A small vise on a router table has a moving jaw whose face travels only from 44.5 to 53 mm, measured from the left end of the base. This part is the opposing jaw, and with it the vise must grip anything from 0 to 35 mm wide.

The base is 60 mm wide. Its top has pairs of M5 threads at x = 6.5, 14.5, 22.5 and 30.5, at y = -21 and 13 from the centreline. The jaw may overhang the left end. The moving jaw is 15 mm high, and this one should not stand above it, so that cutters pass. Clamping force is about 400 N. Required: 400 a year.

One plain plate covers the range if either end can grip. It is 44.5 mm long, with its two screws 6.5 mm from one end. In the first pair of threads its far end stands at 44.5 mm, and the vise closes to zero.

Turned round, the near end grips 6.5 mm beyond the screws, at 13, 21, 29 or 37 mm. The steps of 8 mm are shorter than the 8.5 mm stroke, so the ranges overlap and reach 53 - 13 = 40 mm. The screws lie symmetrically about the jaw's own middle, so it fits both ways.

It is routed from 10 mm PVC sheet, from above in one set-up, and stays 5 mm below the moving jaw. The M5 heads are sunk 5.5 mm. The vise's own screw pushes on the centreline, 4 mm off the middle between the jaw's two screws, so the one at y = 13 takes the larger share, 400 × 21 / 34 = 247 N. The 4.5 mm left under its head would bear this at 247 / (5 × 4.5) = 11 MPa if the jaw slipped against the screws.

CAD program (CadQuery, mm):

```python
"""Vise fixed jaw. Either end grips."""

import cadquery as cq

THIN_PLATE = 10
CLEARANCE = {3: 3.4, 4: 4.5, 5: 5.5, 6: 6.6}
COUNTERBORE = {3: (6.5, 3.2), 4: (8, 4.5), 5: (9.5, 5.5)}  # diameter, depth


def upright_pair(b, x=0, y=0):
    return [(x, y - b), (x, y + b)]


VISE_W = 60
VISE_R = 1
FIXED_L = 44.5
FIXED_W = 52
FIXED_ROW = 17
FIXED_NOSE = 6.5
FIXED_Y = (FIXED_W - VISE_W) / 2
FIXED_SCREWS = upright_pair(FIXED_ROW, FIXED_NOSE, FIXED_Y)

jaw = (
    cq.Workplane("XY", origin=(0, FIXED_Y, 0))
    .box(FIXED_L, FIXED_W, THIN_PLATE, centered=(False, True, False))
    .edges("|Z")
    .fillet(VISE_R)
    .faces(">Z")
    .workplane(origin=(0, 0, 0))
    .pushPoints(FIXED_SCREWS)
    .cboreHole(CLEARANCE[5], *COUNTERBORE[5])
)

result = jaw
```
